The lower pulley of an oil skimmer turns on an axle held at both ends in a thin sheet fork. Each end needs a bearing, so 600 are wanted a year.

Measured outwards from the inner face of the fork's cheek:
- the cheek is 3 mm thick, with a 16 mm H7 hole;
- the pulley's end face is 5 mm inwards, turns with the axle, and may be pushed against the bearing;
- the axle is 9.92 mm in diameter and ends 8.5 mm outwards.

Load and surroundings:
- up to 54 N radially, at 31 to 36 rpm, for 16 hours a day;
- immersed in coolant with oil and fine chips, with no greasing;
- it must not work loose from the thin cheek in either direction.

Three millimetres of cheek is too short to trust to a press fit alone. The bush is therefore held on both sides: a 22 mm flange inside, and outside a rim swaged out to 17 mm, past the 16 mm hole. The body is 0.04 mm larger than the hole.

Phosphor bronze suits both jobs, as it runs on steel with little lubrication and can be swaged. The bush is turned from bar, with its rim 15.9 mm outside and 11.5 mm inside, so that it passes through the hole; swaging then opens the rim to the 17 and 13 mm drawn.

The flange is 4.2 mm thick. It takes the pulley's side thrust, leaves 0.8 mm of play, and lengthens the 10 mm bore to 7.2 mm. The pressure is then 54 / (10 x 7.2) = 0.75 MPa. The rim is bored to 11.5 mm beforehand, so that swaging does not close the running bore.

CAD program (CadQuery, mm):

```python
"""Bush, drawn as swaged. Pressed into the cheek from inside; its rim is then swaged out over the cheek."""

import cadquery as cq

EDGE = 0.5
FORK_T = 3
AXLE_D = 10
RIM_D, RIM_L, RIM_BORE = 17, 3, 13
BUSH_D, BUSH_TIGHT, FLANGE_D, FLANGE_T = 16, 0.04, 22, 4.2

result = (
    cq.Workplane("XY")
    .circle(FLANGE_D / 2)
    .extrude(-FLANGE_T)
    .faces(">Z")
    .workplane()
    .circle((BUSH_D + BUSH_TIGHT) / 2)
    .extrude(FORK_T)
    .faces(">Z")
    .workplane()
    .circle(RIM_D / 2)
    .extrude(RIM_L)
    .faces(">Z")
    .edges()
    .chamfer(EDGE)
    .faces(">Z")
    .workplane()
    .cboreHole(AXLE_D, RIM_BORE, RIM_L)
)
```
